- Gathers the light of one three-colour LED in a stage light into a beam of about 25 degrees, with the colours blended.
- Datum: the LED's axis and the top of its board.
- Seat: a ring at height 19.1 mm with a 43.6 mm opening and a 45.4 mm bore. Below it the holder is a cone, from radius 11.2 at height 1.4 to 21.8 at the seat.
- Above: a plate with a 42 mm window, its underside at height 22. A 2 mm foam ring under the plate should be squeezed to about 1.4 mm.
- No load but the foam's, up to 20 N.
- Air round the lens up to 70 °C.
- 24,000 a year, so moulding time counts.

I use a solid collimator in clear acrylic, moulded in a polished tool. Light straight ahead passes a pocket with a convex roof and a shallow dome above it. Light to the sides enters the pocket's wall and meets the curved outer wall, which rises from radius 9.5 to 19.6 mm. At mid-height it strikes about 62 degrees from the normal. Acrylic reflects everything beyond 42, so no mirror coating is needed.

The wall steepens toward the rim. It passes radius 14.7 at height 11 and ends at radius 19.6 under the rim, so the light it reflects leaves within 11 degrees of the axis, where the 25 degree beam ends at 12.5. A wall that ran out to the window's edge, through radius 15 at height 11 and 21 under the rim, would bow slightly toward the axis. Light reflected at mid-height would then leave about 17 degrees off the axis, and near the top almost 30. The outermost step in the face is at radius 16.5, which keeps 2 mm of acrylic between it and the wall. At 17.5 only about 1.2 would be left.

A flat-topped lens would be 14.1 mm thick over the pocket, and cooling time grows with the square of thickness. The face therefore steps down in three rings to 10.5 mm height, which leaves 4.8 mm at the centre. The thickest spot is now beside the pocket, about 6.5 mm, and sets the cooling time. The risers lean 0.2 mm for draft.

The rim is 45 mm across and 1.5 thick. Its outer 1.5 mm hides behind the plate, so the gate and parting line go there. Its top at 20.6 mm squeezes the foam to 1.4. Eighteen small ribs round the dome are there to help blend the colours. Beam and blend both need measuring.

The part in FreeCAD (millimetres):

```python
"""Lens. A collimator whose face is stepped down to keep the wall thin; z = 0 is the LED board."""

import math

import FreeCAD as App
import Part
from FreeCAD import Vector

LENS_H, LENS_BASE, RIM_D, RIM_T = 20.6, 3, 45, 1.5  # heights over the LED board
LENS_WALL = [(9.5, LENS_BASE), (14.7, 11), (19.6, LENS_H - RIM_T)]  # reflecting wall: radius and height of three points on its arc, steeper toward the rim for a 25 degree beam
POCKET_R, POCKET_H, POCKET_EDGE = 5.5, 6.5, 7.9  # the pocket's convex roof gathers the light that misses the wall
LENS_STEPS = [(16.5, 17.5), (13.5, 14), (9.5, 10.5)]
EYE_R, EYE_H, FACETS, FACET = 6, 0.8, 18, (2.6, 1)  # the lens's middle dome and the ribs round it


def cap_sphere(r, h):
    """Sphere radius of a cap of base radius r and height h, and the latitude of its base."""
    radius = (r**2 + h**2) / (2 * h)
    return radius, math.degrees(math.acos(r / radius))


steps, top = [], LENS_H
for r, z in LENS_STEPS:
    steps += [(r, top), (r - 0.2, z)]
    top = z

pocket = [(0, POCKET_EDGE), (POCKET_R - 0.3, POCKET_EDGE), (POCKET_R, LENS_BASE), LENS_WALL[0]]
face = [
    LENS_WALL[-1], (RIM_D / 2, LENS_H - RIM_T), (RIM_D / 2, LENS_H), *steps, (0, top),
    (0, POCKET_EDGE),
]
wall = Part.Arc(*[Vector(r, 0, z) for r, z in LENS_WALL]).toShape()
profile = Part.Wire(
    Part.makePolygon([Vector(r, 0, z) for r, z in pocket]).Edges
    + [wall]
    + Part.makePolygon([Vector(r, 0, z) for r, z in face]).Edges
)
body = Part.Face(profile).revolve(Vector(0, 0, 0), Vector(0, 0, 1), 360)

roof_r, roof_lat = cap_sphere(POCKET_R - 0.3, POCKET_EDGE - POCKET_H)
roof = Part.makeSphere(roof_r, Vector(0, 0, POCKET_H + roof_r), Vector(0, 0, 1), -90, -roof_lat, 360)

dome_r, dome_lat = cap_sphere(EYE_R, EYE_H)
dome = Part.makeSphere(dome_r, Vector(0, 0, top + EYE_H - dome_r), Vector(0, 0, 1), dome_lat, 90, 360)

# one rib, its sides leaning in by 40 degrees
rib_h = 0.4
lean = rib_h * math.tan(math.radians(40))
x, y = FACET[0] / 2, FACET[1] / 2
rib = Part.makeWedge(-x, 0, -y, lean - y, lean - x, x, rib_h, y, y - lean, x - lean)
rib.rotate(Vector(0, 0, 0), Vector(1, 0, 0), 90)  # the wedge narrows along its y
rib.translate(Vector((EYE_R + steps[-1][0]) / 2, 0, top))
ribs = [rib.rotated(Vector(0, 0, 0), Vector(0, 0, 1), i * 360 / FACETS) for i in range(FACETS)]

result = body.multiFuse([roof, dome, *ribs]).removeSplitter()
Part.show(result)
```
